On an articulated mower, a steering knuckle turns on an upright kingpin and holds a horizontal shaft that carries the rear axle. Two webs tie this shaft into the knuckle. Sizes in mm are from the kingpin's axis and the shaft's axis.
- Shaft: 49.86 diameter, pushed in lengthwise from behind.
- Knuckle: two level plates, 140 wide, with inner faces 55 above and 55 below the shaft's axis; a tube of 90 diameter stands round the kingpin.
- One web stands close behind the tube, starting 56 behind the kingpin. The other ends 132 behind it, and a bush flange of 75 diameter bears on that face.
- Load: 2.4 kN upward, 530 behind the kingpin, and three times that in jolts. Steering adds up to 1,500 N m about the kingpin.
- Need: 2,000 a year.

The shaft sticks out behind the webs, so they take its load as a couple. With middles 64 mm apart, 2.4 kN at 404 mm behind the rear web puts 15 kN on the front one and 17.5 kN on the rear one. A threefold jolt makes that 53 kN.

In 12 mm plate of S355, 53 kN presses on the hole with 88 MPa and pulls the metal beside it with 57 MPa. Steering adds up to 23 kN sideways, or about 32 MPa in the metal above and below the hole.

The web is a laser-cut rectangle. Its height of 110 mm fills the gap between the plates. Its width of 128 mm leaves 6 mm of plate at each end as a ledge for a fillet weld. The hole is 50.2 mm, so the shaft slides through both webs before it is welded. On the rear web this weld goes on the front face only, because the bush flange bears on the rear face.

The model, in OpenSCAD:

```openscad
// Knuckle web, drawn lying flat.
//
// The origin is the shaft's axis at the web's front face; x runs across the machine, y up and z to the rear.

$fn = 96;

eps = 0.1;

ROCK_D = 50;
KNUCKLE_HALF = 55;
KNUCKLE_W = 140;
WEB_T = 12;

module slab(x0, x1, y0, y1, z0, z1) {
    translate([x0, y0, z0])
        cube([x1 - x0, y1 - y0, z1 - z0]);
}

difference() {
    slab(6 - KNUCKLE_W / 2, KNUCKLE_W / 2 - 6, -KNUCKLE_HALF, KNUCKLE_HALF, 0, WEB_T);
    translate([0, 0, -eps])
        cylinder(d = ROCK_D + 0.2, h = WEB_T + 2 * eps);
}
```
